The front of an armchair's left arm is a separate piece on which the sitter's palm rests and presses down with 600 N when rising, or is pushed 250 N sideways. Take the arm's centre line as datum, with zero where the back rail's bend ends: the rail arrives 28 × 28 mm, runs straight to 40 mm, and its last 20 mm may be shaped for the joint. An arm post with an 18 mm tip enters from below, its axis crossing the arm's mid-height 102 mm forward and 5 mm outward, rising 23° forward and 24° outward, and ending 6.6 mm beyond that point. The palm sits around 145 mm forward, the sitter's side must stay free, and 6,000 left hands a year go into heated rooms.

I rout it flat from oak board, 28 mm thick to run flush with the rail. The inner edge stays straight for the sitter, and all the widening goes outward: from 28 to 43 mm through two 100 mm curves, ending in a pad 45 mm long. Its front corners are rounded 16 and 8 mm, and the edges 3 mm.

A butt joint would glue end grain, so the rear end has four 4.1 mm slots, leaving three fingers 20 mm long. They give six glue faces of 20 × 28 mm along the grain.

The post's socket is blind, 23 mm deep on the slant, with a flat floor so that the 600 N bears on the post's end. About 3.7 mm of wood remains above it. Beside the mouth, toward the inner edge, the wall is under 3 mm; that is the price of a strongly leaning post in a narrow arm.

CAD program (OpenSCAD, mm):

```openscad
// Left hand, drawn upside down: x runs forward from the end of the back rail's bend, y outward and z down. The bow is the back rail.

$fn = 96;
eps = 0.01;

EASE = 3;  // radius on the hand's edges
LEFT = -1;
SEAT_H = 450;
SEAT_CANT = 3;  // lower at the back
BOW_W = 28;
BOW_T = 28;
CROWN_Y = 367;
CROWN_Z = 1026;
RECLINE = 25;
HOOP = [[220, 50], [370, 35]];
HOOP_STRAIGHT = 67;
ELBOW_R = 145;
ELBOW_TURN = 90 - RECLINE;
ARM_L = 167;
HAND_W = 43;
HAND_L = 45;
HAND_R_OUT = 16;
HAND_R_IN = 8;
FLARE_L = 70;
FLARE_R = 100;
FINGER_X = 20;
FINGER_L = 20;
FINGER_SLOT = 4.1;  // the hands are finger-jointed to the bow, so that it is bent at its own width
HAND_SLOTS = [12, 4, -4, -12];
POST_TOP_D = 18;
POST_FOOT = [213, 55, 0];
POST_FROM_HAND = 65;
POST_OUT = 5;
POST_PAST = 7;
REACH = 80;  // a socket is cut this far from its bottom

// A place as a matrix: turned by angle about a unit axis, then moved to at.
function location(at, axis = [0, 0, 1], angle = 0) =
    let (c = cos(angle), s = sin(angle), k = 1 - c, x = axis.x, y = axis.y, z = axis.z)
    [
        [c + k*x*x, k*x*y - s*z, k*x*z + s*y, at.x],
        [k*x*y + s*z, c + k*y*y, k*y*z - s*x, at.y],
        [k*x*z - s*y, k*y*z + s*x, c + k*z*z, at.z],
        [0, 0, 0, 1]
    ];

function point(place, p) =
    let (q = place * [p.x, p.y, p.z, 1]) [q[0], q[1], q[2]];

// The point p as seen from a place.
function seen_from(place, p) =
    let (d = p - point(place, [0, 0, 0]))
    [for (i = [0:2]) d * [place[0][i], place[1][i], place[2][i]]];

// The place at the end of tangent arcs, one after the other, setting out along x and turning right.
function chain(runs, i = 0) =
    i == len(runs) ? location([0, 0, 0]) :
    location([0, -runs[i][0], 0], [0, 0, 1], -runs[i][1])
        * location([0, runs[i][0], 0])
        * chain(runs, i + 1);

SEAT = location([0, 0, SEAT_H], [1, 0, 0], -SEAT_CANT);
BOW = location([0, CROWN_Y, CROWN_Z], [1, 0, 0], 90 - RECLINE);
ELBOW = chain(HOOP) * location([HOOP_STRAIGHT, 0, 0]);
ARM = ELBOW * location([0, 0, ELBOW_R], [0, 1, 0], -ELBOW_TURN) * location([0, 0, -ELBOW_R]);

// A point in a hand's frame: x forward from the elbow, y outward.
function in_hand(p, side) =
    let (q = seen_from(BOW * ARM, p)) [q.x, q.y, side * q.z];

// Stands the children at start with their z pointing at toward.
module aim(start, toward) {
    d = toward - start;
    translate(start)
        rotate([0, acos(d.z / norm(d)), atan2(d.y, d.x)])
            children();
}

// The socket over the post's end, from its bottom toward the mouth.
module hand_socket(side) {
    start = in_hand(point(SEAT, POST_FOOT), side);
    end = [ARM_L - POST_FROM_HAND, POST_OUT, 0];
    span = norm(end - start);
    length = round(span) + POST_PAST;
    bottom = start + (end - start) * length / span;
    aim(bottom, start)
        cylinder(d = POST_TOP_D, h = REACH);  // flat floor, which bears on the post's end
}

inner = -BOW_W / 2;
outer = BOW_W / 2;
pad = HAND_W - BOW_W / 2;

// The hand's corners (x, y, radius), counterclockwise.
corners = [
    [FINGER_X, inner, 0],
    [ARM_L, inner, HAND_R_IN],
    [ARM_L, pad, HAND_R_OUT],
    [ARM_L - HAND_L, pad, FLARE_R],
    [ARM_L - HAND_L - FLARE_L, outer, FLARE_R],
    [FINGER_X, outer, 0]
];

// Points of the arc that rounds corner i, moved inward by inset.
function corner_arc(i, inset) =
    let (
        p = [corners[i].x, corners[i].y],
        before = p - [corners[i - 1].x, corners[i - 1].y],
        after = [corners[i + 1].x, corners[i + 1].y] - p,
        u = before / norm(before),
        v = after / norm(after),
        turn = atan2(cross(u, v), u * v),
        r = sign(turn) * corners[i].z,  // negative in a hollow
        normals = [u.y + v.y, -u.x - v.x],
        centre = p - r * normals / (1 + u * v),
        first = atan2(-u.x, u.y),
        steps = $fn / 4
    )
    [for (k = [0:steps])
        let (a = first + turn * k / steps)
        centre + (r - inset) * [cos(a), sin(a)]];

// The hand's outline, moved inward by inset everywhere but at the fingers' end.
function outline(inset) = concat(
    [[FINGER_X, inner + inset]],
    [for (i = [1:len(corners) - 2]) each corner_arc(i, inset)],
    [[FINGER_X, outer - inset]]
);

// The hand with eased edges, built up from outlines.
module hand_blank() {
    steps = $fn / 8;
    flat = BOW_T / 2 - EASE;
    levels = concat(
        [for (k = [0:steps]) let (a = 90 * k / steps - 90)
            [EASE * (1 - cos(a)), -flat + EASE * sin(a)]],
        [for (k = [0:steps]) let (a = 90 * k / steps)
            [EASE * (1 - cos(a)), flat + EASE * sin(a)]]
    );
    n = len(outline(0));
    top = (len(levels) - 1) * n;

    polyhedron(
        points = [for (level = levels) for (p = outline(level[0])) [p.x, p.y, level[1]]],
        faces = concat(
            [[for (i = [0:n - 1]) i]],
            [[for (i = [n - 1:-1:0]) top + i]],
            [for (k = [0:len(levels) - 2]) for (i = [0:n - 1])
                let (a = k * n + i, b = k * n + (i + 1) % n)
                each [[a, a + n, b + n], [a, b + n, b]]]
        ),
        convexity = 4
    );
}

// the slots between the fingers of the joint
module finger_slots() {
    for (z = HAND_SLOTS)
        translate([FINGER_X - eps, -HAND_W / 2, z - FINGER_SLOT / 2])
            cube([FINGER_L + eps, HAND_W, FINGER_SLOT]);
}

side = LEFT;

difference() {
    hand_blank();
    finger_slots();
    hand_socket(side);
}
```
